Needed 1,000 times a year: the seat that centres a 37 mm ball bearing, 7 mm wide, under the sheet floor of a robot arm's turret. The floor is 2 mm thick with a 36.2 mm hole on the turning axis, and the bearing's upper face lies 2 mm below the floor's underside; four M3 screws come down through the floor 21.5 mm from the axis, must hold this piece on their own while the bearing goes in, and then run on to a clamp below. Inside, a fixed hub rim 28.5 mm across rises 1.5 mm above the bearing and must run clear, while the joint carries about 7 N of weight and 1 N m of tipping, or 2.5 N m with the arm blocked.

A laser-cut hole cannot centre a bearing closely, so the seat is a ring turned from 6061-T6 tube.

- **Seat:** 37.02 mm bore, 2 mm deep, with a 0.3 mm lead-in. It centres the outer ring, and the clamp below holds it in.
- **Lip:** 2 mm of metal between bearing and floor, open to 33 mm. It backs the outer ring by 2 mm all round and clears the hub's rim by 2.25 mm.
- **Pilot:** 36 mm across and 1.5 mm high. It sets the ring in the floor's hole and stops short of the floor's upper face.
- **Threads:** four M3 through the 4 mm body, so the ring stays on the floor before the clamp's nuts are on.

The outside is 48 mm, which leaves 1 mm of wall beyond each thread.

The part in CadQuery (millimetres):

```python
"""Bearing cup."""

from math import cos, radians, sin
import cadquery as cq

T = 2
LEAD_IN = 0.3
TURN_OD = 37
RING_ID = 33
RING_SCREW_R = 21.5
RING_HOLES = [(RING_SCREW_R * cos(radians(a)), RING_SCREW_R * sin(radians(a))) for a in (45, 135, 225, 315)]
CUP_OD, CUP_BORE, CUP_DEPTH, CUP_PILOT_D, CUP_PILOT_L = 48, TURN_OD + 0.02, 2, 36, 1.5  # H7 for the outer ring
CUP_H = CUP_DEPTH + T


def turned(*profile):
    """The half section (radius, z) of a round piece."""
    return cq.Workplane("XZ").polyline(profile).close()


def make_bearing_cup():
    """It takes the turntable bearing's outer ring, and its pilot stands in the turret's floor. Its lower face lies on z = 0, and the floor's underside on z = 4."""
    rim, bore, pilot, top = CUP_OD / 2, CUP_BORE / 2, CUP_PILOT_D / 2, CUP_H + CUP_PILOT_L
    cup = turned((bore + LEAD_IN, 0), (rim, 0), (rim, CUP_H), (pilot, CUP_H), (pilot, top - LEAD_IN), (pilot - LEAD_IN, top), (RING_ID / 2, top),
                 (RING_ID / 2, CUP_DEPTH), (bore, CUP_DEPTH), (bore, LEAD_IN)).revolve(360, (0, 0), (0, 1))
    holes = cq.Workplane("XY").pushPoints(RING_HOLES).circle(3 / 2).extrude(CUP_H)
    return cup.cut(holes)


result = make_bearing_cup()
```
